Between the arm of a phone stand and its phone clamp we need a joint piece that lets the clamp tilt and roll. Datum is the clamp's flat back, with plus toward the phone; sizes in mm.

Tilt: the axis is at −8.2, and the clamp swings from 9 degrees down to 183 degrees back. The arm ends in a barrel 9.7 across, with nylon washers whose outer faces are 8 apart. An M3 × 16 screw, with two nested 6 mm disc springs and a 6 mm washer, 0.5 thick, under its head and a 5.5 mm nut, squeezes them with 240 N. Two caps, 7.6 across and 1 thick, cover the ends. Below the barrel the arm's face is at −5.7.

Roll: the clamp's bore is 8.2 across and 3.6 deep. On it lie a 0.2 shim, a wave washer 0.6 high, and a keeper 0.8 thick with a 6 mm hole, 4.3 across its flats, held by a 2.9 × 6.5 screw. Two 2.5 mm balls on radius 10.5, pressed with at least 4.4 N, must click every 90 degrees with 0.08 N m or more.

Abuse load: 50 N across the clamp. Yearly need: 200,000.

The fork is under a constant 240 N and takes knocks, so I choose PC-ABS, which is tougher than ABS, and injection mould it in one piece with two slides.

A disc 26 mm across and 3 mm thick backs the clamp. It clears the barrel by 0.35 mm, and the arm's face by 2.7 mm when upright and 0.6 mm when tilted 9 degrees down. Its front has four conical dimples with 45 degree flanks. Two balls at 4.4 N on 10.5 mm radius then give 2 × 4.4 × 10.5 = 92 N mm.

The spigot is 8 mm across and 4.4 high, the sum of bore, shim and wave washer. A flatted key on its end turns the keeper with it. The key is 0.2 mm lower than the keeper is thick, so the screw clamps the keeper.

The fork's lugs stand 8 mm apart, with a lead-in for the washers. A hexagon 0.1 mm tight holds the nut, and the opposite lug has a bore for the springs. Pockets behind the lugs keep the plastic from sinking.

The model, in FreeCAD:

```python
"""Swivel."""

import math
import FreeCAD as App
import Part
from FreeCAD import Vector

CORE_DRAFT = 0.7  # hidden walls and core pins
CORE_LEAN = math.tan(math.radians(CORE_DRAFT))
SIDES = (1, -1)
HINGE_Y = 20.7
KNUCKLE_R = 5
KNUCKLE_HALF = 10.5
BARREL_HALF = 3.5
HINGE_BORE_D = 3.2
FRICTION_T = 1
FRICTION_SINK = 0.5
FORK_LEAD = 0.5
FRICTION_X = BARREL_HALF - FRICTION_SINK
LUG_X = FRICTION_X + FRICTION_T
SNUG = 0.1  # the nut is pressed into its seat, and stays there while the hinge is joined
CAP_D = 7.8
CAP_T = 1
NUT_SEAT_X = 5.9
HEAD_SEAT_X = 5.8
HEAD_BORE_D = 6.4
HINGE_NUT_AF = 5.5
CLAMP_Y = 12.5
SWIVEL_D, SWIVEL_T = 26, 3
SPIGOT_D = 8
BUSH_H = 3.6
SHIM_T = 0.2
WAVE_H = 0.6
SPIGOT_H = BUSH_H + SHIM_T + WAVE_H
KEEPER_T = 0.8
KEEPER_KEY_D = 6
KEEPER_KEY_AF = 4.3
BALL_D, CLICK_R, CLICK_SINK, CLICK_FLANK = 2.5, 10.5, 0.6, 45

X = Vector(1, 0, 0)


def prism(points, direction):
    return Part.Face(Part.makePolygon(points + points[:1])).extrude(direction)


def cored(d, depth):
    """A hole with draft that rises from its mouth at z = 0 and is d wide half way in."""
    return Part.makeCone(d / 2 + CORE_LEAN * depth / 2, d / 2 - CORE_LEAN * depth / 2, depth)


def double_d(d, across, height, z):
    rod = Part.makeCylinder(d / 2, height, Vector(0, 0, z))
    return rod.common(Part.makeBox(d + 1, across, height, Vector(-(d + 1) / 2, -across / 2, z)))


FLIP = App.Rotation(X, 180)

hinge_h, dimple = CLAMP_Y - HINGE_Y, CLICK_SINK + BALL_D / 2 * (1 / math.cos(math.radians(CLICK_FLANK)) - 1)

swivel = Part.makeCylinder(SWIVEL_D / 2, SWIVEL_T, Vector(0, 0, -SWIVEL_T))
swivel = swivel.makeFillet(0.3, [e for e in swivel.Edges if abs(e.CenterOfMass.z + SWIVEL_T) < 0.01])

added = [
    Part.makeCone(SPIGOT_D / 2, SPIGOT_D / 2 - 0.04, SPIGOT_H - 0.3),
    Part.makeCone(SPIGOT_D / 2 - 0.04, SPIGOT_D / 2 - 0.34, 0.3, Vector(0, 0, SPIGOT_H - 0.3)),
    double_d(KEEPER_KEY_D - 0.2, KEEPER_KEY_AF - 0.2, KEEPER_T - 0.2, SPIGOT_H),
]
for s in SIDES:  # the fork
    x = s * LUG_X
    arc = Part.Arc(Vector(x, KNUCKLE_R, hinge_h), Vector(x, 0, hinge_h - KNUCKLE_R), Vector(x, -KNUCKLE_R, hinge_h))
    flanks = Part.makePolygon([
        Vector(x, -KNUCKLE_R, hinge_h),
        Vector(x, -KNUCKLE_R - 0.05, 0.5 - SWIVEL_T),
        Vector(x, KNUCKLE_R + 0.05, 0.5 - SWIVEL_T),
        Vector(x, KNUCKLE_R, hinge_h),
    ])
    outline = Part.Wire([arc.toShape()] + flanks.Edges)
    added.append(Part.Face(outline).extrude(Vector(s * (KNUCKLE_HALF - LUG_X), 0, 0)))
for shape in added:
    swivel = swivel.fuse(shape)
swivel = swivel.removeSplitter()

# the fork's lead-in
lead_top, lead_end = hinge_h - KNUCKLE_R + 2 * FORK_LEAD, hinge_h - KNUCKLE_R - 2 * FORK_LEAD
swivel = swivel.cut(prism([
    Vector(LUG_X + 2 * FORK_LEAD, -KNUCKLE_R, lead_end),
    Vector(LUG_X, -KNUCKLE_R, lead_top),
    Vector(-LUG_X, -KNUCKLE_R, lead_top),
    Vector(-LUG_X - 2 * FORK_LEAD, -KNUCKLE_R, lead_end),
], Vector(0, 2 * KNUCKLE_R, 0)))

# the slot's draft; the hinge screw draws the lugs in, flat onto the washers
slot = [
    Vector(s * (LUG_X + (-SWIVEL_T - 0.5 - h) * CORE_LEAN), -KNUCKLE_R - 1, h)
    for s, h in ((1, -SWIVEL_T - 0.5), (1, hinge_h - KNUCKLE_R - 1), (-1, hinge_h - KNUCKLE_R - 1), (-1, -SWIVEL_T - 0.5))
]
swivel = swivel.cut(prism(slot, Vector(0, 2 * (KNUCKLE_R + 1), 0)))

swivel = swivel.cut(Part.makeCylinder(HINGE_BORE_D / 2, SWIVEL_D, Vector(-SWIVEL_D / 2, 0, hinge_h), X))
for s in SIDES:
    swivel = swivel.cut(Part.makeCylinder(CAP_D / 2, CAP_T, Vector(s * KNUCKLE_HALF, 0, hinge_h), X * -s))

nut_r = (HINGE_NUT_AF - SNUG) / 2 / math.cos(math.radians(30))
nut = [
    Vector(NUT_SEAT_X, nut_r * math.cos(math.radians(a)), hinge_h + nut_r * math.sin(math.radians(a)))
    for a in range(0, 360, 60)
]
swivel = swivel.cut(prism(nut, Vector(KNUCKLE_HALF, 0, 0)))

for x, d in ((KNUCKLE_HALF - CAP_T, HEAD_BORE_D), (CAP_T - KNUCKLE_HALF, HEAD_BORE_D + 0.6), (-HEAD_SEAT_X, HINGE_BORE_D + 0.6)):  # lead-ins for nut, springs and screw
    start = Vector(x - math.copysign(0.6, x), 0, hinge_h)
    swivel = swivel.cut(Part.makeCone(d / 2 - 0.6, d / 2, 0.6, start, Vector(math.copysign(1, x), 0, 0)))
swivel = swivel.cut(Part.makeCylinder(HEAD_BORE_D / 2, KNUCKLE_HALF, Vector(-HEAD_SEAT_X, 0, hinge_h), Vector(-1, 0, 0)))

for s in SIDES:  # cores behind the lugs
    core = Part.makeBox(3.6, 6.4, SWIVEL_T - 0.2, Vector(s * 7.1 - 1.8, -3.2, -SWIVEL_T + 0.2))
    core = core.makeFillet(1.2, [e for e in core.Edges if e.BoundBox.ZLength > 1])
    swivel = swivel.cut(core)

for a in range(0, 360, 90):
    place = Vector(CLICK_R * math.cos(math.radians(a)), CLICK_R * math.sin(math.radians(a)), -dimple)
    swivel = swivel.cut(Part.makeCone(0, dimple / math.tan(math.radians(CLICK_FLANK)), dimple, place))

pilot = cored(2.3, 7).transformed(App.Placement(Vector(0, 0, SPIGOT_H + KEEPER_T), FLIP).toMatrix())
swivel = swivel.cut(pilot)

result = swivel.removeSplitter()
Part.show(result)
```
